This shaft joins a geared motor to the arm of a drawing toy and carries the arm's overhang. Take z = 0 on the axis, 2 mm above the motor's face.

- Motor: bush up to z = −0.5. Shaft 5 mm across, ending at z = 8, with flats 3 mm apart from z = 2.
- Lower bearing, ABS: bore 9.24 mm at z = 5.4, tapering 0.55° a side downward.
- Arm: z = 5.5 to 12.7, fitted from below. Its hole is 10.66 mm across at the top, with a flat 4.73 mm from the axis there, and tapers 0.55° a side downward; a 2.2 mm screw enters the arm from above at x = 8.2.
- Upper bearing, ABS: z = 20.5 to 23.5, bore 8.74 mm at the top.
- Magnet: 6 x 2.5 mm, top face at z = 23.5, under a sensor.

Torque reaches 34 N·mm and overhang 36 N·mm. Play makes the pen droop. Room air, greased once. 200,000 a year.

Nylon suits this shaft: it is tough enough to be pressed on the motor's flats and runs well in ABS. It is injection moulded in one piece with both journals, which lie about 19 mm apart. The overhang puts only 36 / 19 = 1.9 N on each.

Nylon swells in room air, and the press fit spreads the lower end. So the lower journal is 9.01 mm, with 0.23 mm of play as moulded, and the upper one 8.57 mm, with 0.17 mm.

The socket grips flats and round with 0.1 mm of interference, and two ramps at its mouth turn the shaft into line. The arm fits on a round of 10.6 mm at the top, with one flat and the same taper as the hole, against a 2 mm flange whose lug takes the screw. The flat carries the torque and sets the angle.

A 10 mm collar stops 0.5 mm below the upper bearing and limits end float. The top is bored 6.1 mm for the magnet, which is glued in, and cored below it, down to a 1.6 mm web.

CAD program (CadQuery, mm):

```python
"""Drive shaft. On the motor's flats below and keyed in the arm, with a journal under the arm and another above it, round the angle sensor's magnet."""

from math import radians, tan
import cadquery as cq

DRAFT = 1
CORE_DRAFT = 0.6
PIN_DRAFT = 0.55
PLATE = 2
SMALL_CLEAR = 2.5
SMALL_BOSS = 4.8
ARM_Z = 40.5
ARM_H = 7.2
HUB_D, KEY_D, KEY_FLAT, HUB_SCREW_X = 15.6, 10.6, 4.7, 8.2
SHAFT_D = 5
SHAFT_L = 10
SHAFT_FLATS = 3
FLATS_L = 6
CARRIAGE_Z = 33
BRIDGE_Z = 55.5
JOURNAL_D = 9.1
DRIVE_Z = 35
TOP_JOURNAL_D, DRIVE_COLLAR_D, DRIVE_FLOAT = 8.6, 10, 0.5
JOURNAL_EASE, TOP_JOURNAL_EASE = 0.09, 0.03  # off the drive shaft: nylon swells in damp air, and the motor's shaft spreads the lower journal
MAGNET_D, MAGNET_H, MAGNET_TOP = 6, 2.5, 58.5
SHAFT_GRIP, FLATS_LEAD = 0.1, 1.3


def post(d, root, tip, draft=CORE_DRAFT):
    """A round boss, or a cored hole, d across at the tip and drafted toward the root."""
    wide = d + 2 * abs(tip - root) * tan(radians(draft))
    low, high = (wide, d) if tip > root else (d, wide)
    return cq.Workplane(obj=cq.Solid.makeCone(low / 2, high / 2, abs(tip - root), cq.Vector(0, 0, min(root, tip))))


def pin_hole(x, d, z0, z1):
    return cq.Workplane("XY", origin=(x, 0, z0)).circle(d / 2).extrude(z1 - z0)


def lead_in(d, z, way, size=0.4):
    """A chamfer at the mouth z of a hole that runs up (way 1) or down (-1) from it."""
    return post(d, z, z + way * size, 45)


def turned(*profile):
    """A body of revolution about z, from (radius, z) corners."""
    return cq.Workplane("XZ").polyline(profile).close().revolve(360, (0, 0, 0), (0, 1, 0))


def flats_socket(mouth, end):
    """Grips a motor shaft's flats and round from mouth up to end; two ramps at the mouth turn the piece into line."""
    tight, wide, r = (SHAFT_FLATS - SHAFT_GRIP) / 2, SHAFT_D / 2 - 0.3, (SHAFT_D - SHAFT_GRIP) / 2
    return (
        cq.Workplane("XZ")
        .polyline([(-wide, mouth), (wide, mouth), (tight, mouth + FLATS_LEAD), (tight, end), (-tight, end), (-tight, mouth + FLATS_LEAD)])
        .close()
        .extrude(SHAFT_D, both=True)
        .intersect(turned((0, mouth), (r + SHAFT_GRIP, mouth), (r, mouth + FLATS_LEAD / 2), (r, end), (0, end)))
    )


def keyed_round(root, tip):
    """The key, full size at height root and drafted all round toward tip, below it."""
    shrink = (root - tip) * tan(radians(PIN_DRAFT))
    flat = (
        cq.Workplane("XZ")
        .polyline([(-KEY_D, tip), (KEY_FLAT - shrink, tip), (KEY_FLAT, root), (-KEY_D, root)])
        .close()
        .extrude(KEY_D, both=True)
    )
    return post(KEY_D - 2 * shrink, root, tip, PIN_DRAFT).intersect(flat)


hub, flange, top = ARM_Z - DRIVE_Z, ARM_Z + ARM_H - DRIVE_Z, MAGNET_TOP - DRIVE_Z
flats, socket = CARRIAGE_Z + SHAFT_L - FLATS_L - DRIVE_Z, CARRIAGE_Z + SHAFT_L + 0.3 - DRIVE_Z
grip = flats_socket(flats, socket)

journal = (
    post(JOURNAL_D - JOURNAL_EASE - 2 * hub * tan(radians(PIN_DRAFT)), hub, 0, PIN_DRAFT)
    .faces("<Z").edges().chamfer(0.4)
)

# the flange: a drafted disc, with a drafted lug for the screw
narrowing = 2 * PLATE * tan(radians(DRAFT))
lug_d = SMALL_BOSS + 1.2
disc = post(HUB_D - 1 - narrowing, flange, flange + PLATE, DRAFT)
lug = (
    cq.Workplane("XY", origin=(HUB_SCREW_X / 2, 0, flange))
    .slot2D(HUB_SCREW_X + lug_d, lug_d)
    .workplane(offset=PLATE)
    .slot2D(HUB_SCREW_X + lug_d - narrowing, lug_d - narrowing)
    .loft(ruled=True)
)

top_journal = (
    post(TOP_JOURNAL_D - TOP_JOURNAL_EASE, flange + PLATE, top)
    .faces(">Z").edges().chamfer(0.3)
)

shaft = (
    journal
    .union(keyed_round(flange, hub))
    .union(disc.union(lug))
    .union(post(DRIVE_COLLAR_D, flange + PLATE, BRIDGE_Z - DRIVE_FLOAT - DRIVE_Z))
    .union(top_journal)
    .cut(pin_hole(0, SHAFT_D + 0.1, 0, flats))
    .cut(lead_in(SHAFT_D + 0.1, 0, 1))
    .cut(grip)
    .cut(pin_hole(0, MAGNET_D + 0.1, top - MAGNET_H, top))
    .cut(lead_in(MAGNET_D + 0.1, top, -1, 0.3))
    .cut(post(MAGNET_D - 1.4, top - MAGNET_H, socket + 1.6))
    .cut(pin_hole(HUB_SCREW_X, SMALL_CLEAR, flange, flange + PLATE))
)

result = shaft
```
